One pattern of handle is wanted for all the doors and drawers of a wardrobe, mounted upright or level, six to a wardrobe and 60,000 a year. It sits on a flat 15 mm front with two 4.5 mm through holes, 128 mm apart. On the doors, the line of the holes is 22 mm from the free edge. Adult fingers must fit behind it with at least 15 mm of room, and it takes a 100 N tug at its middle. It should look like metal, show no fixings from the front and stand daily handling and damp cloths.

At 60,000 a year a mould pays for itself, and ABS takes chrome plating well. The handle is a straight bar on two feet, 138 mm long, 11 mm wide and 28 mm high, with 18 mm behind the bar.

A solid bar would sink as it cooled, so it is cored from behind. That leaves 3 mm under the show face and side walls of 2.6 to 2.9 mm. A 100 N tug gives 100 × 118 / 4 / 106 = 28 MPa, which plated samples must confirm.

Screws come from behind. A 3.9 × 38 mm screw reaches 23 mm into a 25 mm hole. The first 11 mm is wide, so the thread bites deep in the foot and not at its mouth. The sides have 1° of draft and part near the front edge.

The part in CadQuery (millimetres):

```python
"""Handle. Stands on its feet at z = 0; the bar is cored out from behind."""

import cadquery as cq

HANDLE_CC, HANDLE_L, HANDLE_W, HANDLE_H, HANDLE_BAR = 128, 138, 11, 28, 10
HANDLE_R, HANDLE_WALL, DRAFT = 1, 3, 1  # coring and draft
HANDLE_HOLE_D, HANDLE_HOLE_L, HANDLE_CLEAR_D, HANDLE_LEAD_L = 3.2, 25, 4.5, 11

parting = HANDLE_H - HANDLE_R
span = 2 * HANDLE_CC - HANDLE_L

outline = cq.Sketch().rect(HANDLE_L, HANDLE_W).vertices().fillet(1.5 * HANDLE_R)
lower = (
    cq.Workplane(cq.Plane((0, 0, parting), (1, 0, 0), (0, 0, -1)))
    .placeSketch(outline)
    .extrude(parting, taper=DRAFT)
)
upper = (
    cq.Workplane("XY", origin=(0, 0, parting))
    .placeSketch(outline)
    .extrude(HANDLE_R, taper=3 * DRAFT)
)
handle = lower.union(upper).faces(">Z").edges().fillet(0.8 * HANDLE_R)

grip = (
    cq.Sketch()
    .trapezoid(span + 1, HANDLE_H - HANDLE_BAR, 90 - DRAFT)
    .vertices(">Y")
    .fillet(HANDLE_R)
)
handle = handle.cut(
    cq.Workplane("XZ", origin=(0, 0, (HANDLE_H - HANDLE_BAR) / 2))
    .placeSketch(grip)
    .extrude(HANDLE_W, both=True)
)

core = (
    cq.Sketch()
    .rect(span, HANDLE_W - 2 * HANDLE_WALL + 0.5)
    .vertices()
    .fillet(HANDLE_R)
)
handle = handle.cut(
    cq.Workplane("XY", origin=(0, 0, HANDLE_H - HANDLE_BAR - 2 * HANDLE_R))
    .placeSketch(core)
    .extrude(HANDLE_BAR - HANDLE_WALL + 2 * HANDLE_R, taper=DRAFT)
)

# A wide lead, then the screw's pilot
for z, top, d in ((0, HANDLE_LEAD_L, HANDLE_CLEAR_D), (HANDLE_LEAD_L, HANDLE_HOLE_L, HANDLE_HOLE_D)):
    handle = handle.cut(
        cq.Workplane("XY", origin=(0, 0, z))
        .pushPoints([(-HANDLE_CC / 2, 0), (HANDLE_CC / 2, 0)])
        .circle(d / 2)
        .extrude(top - z, taper=DRAFT / 2)
    )

result = handle
```
